A vibrating bowl rides on four packs of leaf springs that lean 15° from upright, and each pack is held at its lower end against one of these blocks, which stands on a flat steel base between two 12 mm gussets. The pack is 57 mm wide and is clamped over a height of 25 mm by two M10 bolts, 25 mm apart, whose line crosses the contact face 32 mm above the base; the contact faces of all four blocks must agree closely in angle and position. At full stroke the pack pushes and pulls with 2.6 kN, square to the leaves and 70 mm up them from the bolts, 120 times a second for years; the drive is wiped daily, and 240 blocks are needed a year.

Endless reversing load and a true contact face decide this block. At its foot, 33 mm below the bolts, the pack's force bends it with 2.6 kN x 103 mm = 268 N m. The bare section, 57 x 22 mm, would see 58 N/mm² each way right at a weld, too much for endless life. So the sides are flat and 57 mm apart, and both gussets are welded to them.

The block is mild steel flat bar, which welds well, sawn with a 15° mitre so that it leans with the springs while its foot lies flat on the base.

Welding would pull a finished face out of true. The bar therefore has 2 mm to spare, and the seats of all four blocks are milled in one set-up after welding and stress relief. The seat is 34 mm high, 4.5 mm more at each end than the clamped 25 mm, and 20 mm of steel remains behind it. Two 11 mm holes clear the M10 bolts. Nickel plating keeps off rust.

The model, in OpenSCAD:

```openscad
// Spring block. Its mitred foot stands on the base, and is welded to it and to both gussets.
// Drawn with its seat facing down: the origin is on the contact face, midway between the bolts;
// y runs up along the leaves, and z into the block.

$fn = 96;

SIDES = [-1, 1];
CLEAR_10 = 11;  // clearance hole for an M10 thread
LEAN = 15;
SEAT_Z = 32;
LEAF_W = 57;
BOLT_PITCH = 25;
BLOCK_T = 20;
SEAT_H = 34;
SEAT_STOCK = 2;  // the stock that is milled off the seat after welding
eps = 0.01;

module bolt_pair(d, depth) {
    for (side = SIDES)
        translate([side * BOLT_PITCH / 2, 0, -eps])
            cylinder(d = d, h = depth + 2 * eps);
}

// Where the top of the base lies along the leaves, at a depth z in a spring block.
function block_foot(z) = -SEAT_Z / cos(LEAN) - z * tan(LEAN);

top = SEAT_H / 2;
side_view = [
    [block_foot(-SEAT_STOCK), -SEAT_STOCK],
    [-top, -SEAT_STOCK],
    [-top, 0],
    [top, 0],
    [top, BLOCK_T],
    [block_foot(BLOCK_T), BLOCK_T]
];

difference() {
    rotate([90, 0, 90])
        linear_extrude(height = LEAF_W, center = true)
            polygon(side_view);
    bolt_pair(CLEAR_10, BLOCK_T);
}
```
